- What it does: joins a ceramic disc carrying electrical pins to a stainless flange, vacuum-tight.
- Datum: the flange's sealing face, depths toward the air side.
- Disc: alumina, 27.9 mm across, from 15 to 20 mm depth. The last 1 mm of its edge, on the air side, must stay bare for creepage.
- Flange: bore 29.1 mm, from 5.3 to 10.7 mm depth. The weld is made at the 5.3 mm end, from the vacuum side.
- Eight live pins, 1.6 mm thick, stand on an 11.5 mm radius inside it, at up to 1 kV.
- Load: 1 bar on the disc, about 61 N toward the vacuum.
- Brazing heat once, welding heat once, then bakes at 200 °C.
- Yearly need: 1,000.

Two joints with different needs decide this part. The ceramic wants a metal that shrinks about as little as it does after brazing, and the steel wants a clean edge to weld. Kovar serves both. I turn it and nickel plate it.

It is a sleeve 29 mm outside and 27.2 mm inside, from 5.3 to 19 mm depth. The weld therefore lies 9.7 mm from the ceramic, and the 0.9 mm wall between them passes little heat.

At the air end a 28 mm pocket, 4 mm deep, takes the disc with 0.05 mm of braze gap all round and leaves its last 1 mm bare. The wall there is only 0.5 mm, so it can give a little. The pocket's step sets the disc's height, and air pressure pushes the disc against it: 61 N on about 30 mm² is 2 MPa. The pins clear the bore by 13.6 − 12.3 = 1.3 mm.

The part in build123d (millimetres):

```python
"""Feedthrough rim."""

from build123d import *

SEAM_Z = -5.3
RIM_D, RIM_BORE, RIM_END, DISC_D, DISC_Z, DISC_T = 29, 27.2, -19, 27.9, -20, 5
CUT = Mode.SUBTRACT
STANDING = (Align.CENTER, Align.CENTER, Align.MIN)


def shaft(d, z0, z1, mode=Mode.ADD):
    with Locations((0, 0, min(z0, z1))):
        Cylinder(d / 2, abs(z1 - z0), align=STANDING, mode=mode)


def bore(d, z0, z1):
    shaft(d, z0, z1, CUT)


with BuildPart() as rim:
    shaft(RIM_D, RIM_END, SEAM_Z)
    bore(RIM_BORE, RIM_END, SEAM_Z)
    bore(DISC_D + 0.1, RIM_END, DISC_Z + DISC_T)

result = rim.part
```
